Where a 3 mm cable leaves the top of a laboratory electrode's cap, the exit needs closing, and the cable must not chafe on the hole's edge. The cap's end wall is 2.5 mm thick with a 5.0 mm hole; behind the wall the space widens to at least 7 mm, but resin that already anchors the cable fills the cap from 5 mm below its top surface. The piece is threaded along the cable and fitted last, by hand, 5,000 times a year. It sees wet fingers, salt solution and ethanol, and the cable bends here each time the electrode is moved.

Since resin takes the cable's pull, this piece only has to close the hole and cushion the bend. A thermoplastic elastomer, injection moulded, is soft enough to snap in by hand and quicker to mould than rubber.

The 2.7 mm bore grips the 3 mm cable and keeps liquid out. A neck 4.9 mm across sits in the 5.0 mm hole and is 2.6 mm long, just more than the wall. Behind it a barb swells to 5.9 mm, hooking 0.45 mm behind the wall all round, then tapers to 4.4 mm to lead in. It ends 4.5 mm down, so it stops 0.5 mm short of the resin.

Outside, a head 7.5 mm across and 4.5 mm high covers the hole's edge and supports the start of the bend; its rim is rounded to 0.7 mm. The mould splits along the axis, which frees the barb without stretching it.

The part in CadQuery (millimetres):

```python
"""Collar."""

import cadquery as cq

WALL = 2.5
COLLAR = (7.5, 4.5)
LEAD = 3

collar = (
    cq.Workplane("XY")
    .circle(COLLAR[0] / 2)
    .extrude(COLLAR[1], taper=1)
    .faces(">Z")
    .edges()
    .fillet(0.7)
)

# barb
barb = (
    cq.Workplane("XZ")
    .polyline([(0, 0), (2.45, 0), (2.45, -WALL - 0.1), (2.95, -WALL - 0.1), (2.2, -4.5), (0, -4.5)])
    .close()
    .revolve(360, (0, 0), (0, 1))
)

result = (
    collar.union(barb)
    .faces(">Z")
    .workplane(origin=(0, 0, 0))
    .hole(LEAD - 0.3)  # tight on the lead
)
```
